- Keeps spray off the feed motor on a stone saw's carriage.
- Datum: the lower right front corner of the carriage plate, which is 433 mm high and 19 mm thick.
- Two M5 threads lie in the plate's right edge, 9.5 mm behind its front face, 35 and 325 mm up.
- The motor's axis is 50 mm to the left and 215 mm up. With its gearbox it reaches 250 mm forward, and its sockets point up.
- A hood slides up and down 98 mm to the left. One of its screw heads stands out 3.4 mm and passes the cover's top, 105 mm in front.
- The bridge beam's top is 393 mm up, starting 81 mm behind. The rails on its front stand out to 38 mm behind the datum, and their seats reach 370 mm up.
- A bellows is taped flat against the cover's right side, from 20 mm in front to 76 mm behind, 0 to 431 mm up.
- It comes off for service. 40 a year.

Only spray and the light pull of the bellows load this cover, so 1.9 mm DC01 sheet is enough, laser-cut, bent, welded and painted. Bending leaves two seams open by about 0.6 mm, one across chamfer and front where the slope begins, the other along the top's front edge. Both are TIG-welded shut before painting, or they would let spray in, the upper one right above the motor. At 40 a year a press tool would never pay.

The right side is one flat wall against the plate's edge. It holds both screws and gives the bellows a plain face. Behind the plate it continues only from 7 mm above the level of the beam's top. The front stands 369 mm ahead of the plate, 119 mm past the motor's end, and its upper part slopes back to the top. A chamfer, 30 x 35 mm, joins side and front.

Front and top end 93 mm left of the datum, which leaves 5 mm to the sliding hood and just under 2 mm to its passing screw head. The bottom is open, so water that gets in runs out. The side also has a 34 x 10 mm upright slot near the top.

The part in build123d (millimetres):

```python
"""Right carriage cover. Over the carriage's motor.
x points right, y back and z up; the carriage plate's lower right front corner, the datum, lies at (293, -35.93, 1645)."""

import math
from itertools import pairwise
from build123d import *

IN = 25.4
GA14 = 1.9
T13 = 12.7
T16 = 15.88
T19 = 19.05
CLEAR = {3: 3.4, 4: 4.5, 5: 5.5, 6: 6.6, 8: 9, 10: 11, 12: 13.5, 14: 15.5, 16: 17.5}
SKIM = 0.5  # what the mill takes off a seat
SIDES = (-1, 1)
WALL_TOP = 1450
POST = 6 * IN
BED = 1.5
BLOCK_H = 45
RUN_TOP = WALL_TOP + POST + T13
SADDLE_TOP = RUN_TOP + 2 * BED + BLOCK_H + T19
BRIDGE_H = 14 * IN
BRIDGE_FACE = 45
BRIDGE_MID = SADDLE_TOP + BRIDGE_H / 2
BRIDGE_TOP = SADDLE_TOP + BRIDGE_H
X_PAD_Y = BRIDGE_FACE - T16
END_SEAM = 40
CAR_BACK = X_PAD_Y - BED - BLOCK_H + SKIM
CAR_HALF = {-1: 275, 1: 293}
CAR_SCREW_Z = (1680, 1970)
COVER_IN, COVER_CHAMFER, COVER_TOP = 200, (30, 35), 2085
COVER_SIDES = {side: [(front, 1642), (front, 1895), (-215, COVER_TOP)] for side, front in zip(SIDES, (-290, -370))}
COVER_SLOT = (34, 10)
COVER_SLOT_AT = (-70, 2050)


def seats(points, way):
    """Places whose z points the given way: out of the work, for a screw."""
    return [Plane(origin=p, z_dir=way).location for p in points]


def within(frames, places):
    return [f * p for f in frames for p in places]


def rod(d, z0, z1, places=(Pos(),), mode=Mode.ADD):
    with Locations(*[p * Pos(0, 0, (z0 + z1) / 2) for p in places]):
        Cylinder(d / 2, abs(z1 - z0), mode=mode)


def bore(d, z0, z1, places=(Pos(),)):
    rod(d, z0, z1, places, Mode.SUBTRACT)


def drill(places, d, depth, start=0):
    """Holes under the seats, from start to depth."""
    bore(d, -depth, -start, places)


def folded(facets, t, inside, r=None, beside=()):
    """Sheet of thickness t behind the given outer facets, each bent from the first earlier one that shares an edge with it.
    Other shared edges, and those shared with the facets beside, are corner seams. The first facet looks away from inside."""
    r = r or t
    loops = [[Vector(p) for p in facet] for facet in [*facets, *beside]]
    sides = lambda loop: list(pairwise(loop + loop[:1]))
    normal = lambda loop: sum((a.cross(b) for a, b in sides(loop)), Vector()).normalized()

    def shared(one, other):
        for i, (a, b) in enumerate(sides(one)):
            way = (b - a).normalized()
            for j, (c, d) in enumerate(sides(other)):
                low, high = sorted(((c - a).dot(way), (d - a).dot(way)))
                if max((c - a).cross(way).length, (d - a).cross(way).length) < 1e-4 and min(high, (b - a).length) - max(low, 0) > 1:
                    return i, j, (d - c).dot(way) > 0

    if normal(loops[0]).dot(loops[0][0] - Vector(inside)) < 0:
        loops[0].reverse()
    setbacks, bends = [[0] * len(loop) for loop in loops], []
    for k, loop in enumerate(loops[1:], 1):
        near = [p for p in range(min(k, len(facets))) if shared(loops[p], loop)]
        if near and shared(loops[near[0]], loop)[2]:
            loop.reverse()
        for p in near:
            i, j, _ = shared(loops[p], loop)
            a, b = sides(loops[p])[i]
            angle = normal(loops[p]).get_angle(normal(loop))
            convex = normal(loops[p]).cross(normal(loop)).dot(b - a) > 0
            slope = math.tan(math.radians(angle / 2))
            if p == near[0] and k < len(facets):
                setbacks[p][i] = setbacks[k][j] = (r + t * convex) * slope
                bends.append((p, i, k, j, angle, convex))
            else:
                setbacks[p][i] = setbacks[k][j] = t * slope + (0.3 if k < len(facets) else 0)
    flats, parts = [], []
    for loop, backs in zip(loops[: len(facets)], setbacks):
        n = normal(loop)
        lines = [(a + n.cross(b - a).normalized() * s, (b - a).normalized()) for (a, b), s in zip(sides(loop), backs)]
        flats.append([p + u * ((q - p).cross(v).dot(n) / u.cross(v).dot(n)) for (p, u), (q, v) in pairwise(lines[-1:] + lines)])
        parts.append(Solid.extrude(Face(Wire.make_polygon(flats[-1])), n * -t))
    for p, i, k, j, angle, convex in bends:
        (a, b), n = sides(flats[p])[i], normal(loops[p])
        way = (b - a).normalized()
        low, high = sorted((c - a).dot(way) for c in sides(flats[k])[j])
        before, after = (t * any(bend[:2] == (p, (i + s) % len(flats[p])) for bend in bends) for s in SIDES)  # reliefs where two bends meet
        a, b = a + way * max(low, before), a + way * min(high, (b - a).length - after)
        hinge = Axis(a - n * (r + t), way) if convex else Axis(a + n * r, -way)
        parts.append(Solid.revolve(Face(Wire.make_polygon([a, b, b - n * t, a - n * t])), angle, hinge))
    return parts[0].fuse(*parts[1:])


def band(a, b):
    """The facets between two lines of points."""
    return [[p, q, v, u] for (p, q), (u, v) in zip(pairwise(a), pairwise(b))]


def cover_seats(side):
    return seats([(side * (CAR_HALF[side] + GA14), CAR_BACK - T19 / 2, z) for z in CAR_SCREW_Z], (side, 0, 0))


def carriage_cover(hand):
    outline, x, (dx, dy) = COVER_SIDES[hand], CAR_HALF[hand] + GA14, COVER_CHAMFER
    rim = [(x, y, z) for y, z in outline]
    crease = [(x - dx, y - dy, z) for y, z in outline]
    side = [*rim, (x, END_SEAM, COVER_TOP), (x, END_SEAM, BRIDGE_TOP + 7), (x, CAR_BACK + 2, BRIDGE_TOP + 7), (x, CAR_BACK + 2, outline[0][1])]
    top = [rim[2], crease[2], (COVER_IN, *crease[2][1:]), (COVER_IN, END_SEAM, COVER_TOP), (x, END_SEAM, COVER_TOP)]
    with BuildPart() as p:
        add(folded([side, *band(rim, crease), *band(crease, [(COVER_IN, y, z) for _, y, z in crease]), top], GA14, (0, -200, BRIDGE_MID)))
        drill(within([Pos(CAR_HALF[hand] - CAR_HALF[1], 0)], cover_seats(1)), CLEAR[5], GA14)
        with BuildSketch(Plane.YZ.offset(x)):
            with Locations(COVER_SLOT_AT):
                SlotOverall(*COVER_SLOT, rotation=90)
        extrude(amount=-GA14, mode=Mode.SUBTRACT)
    return p.part


with BuildPart() as p:
    add(carriage_cover(1))

result = p.part
```
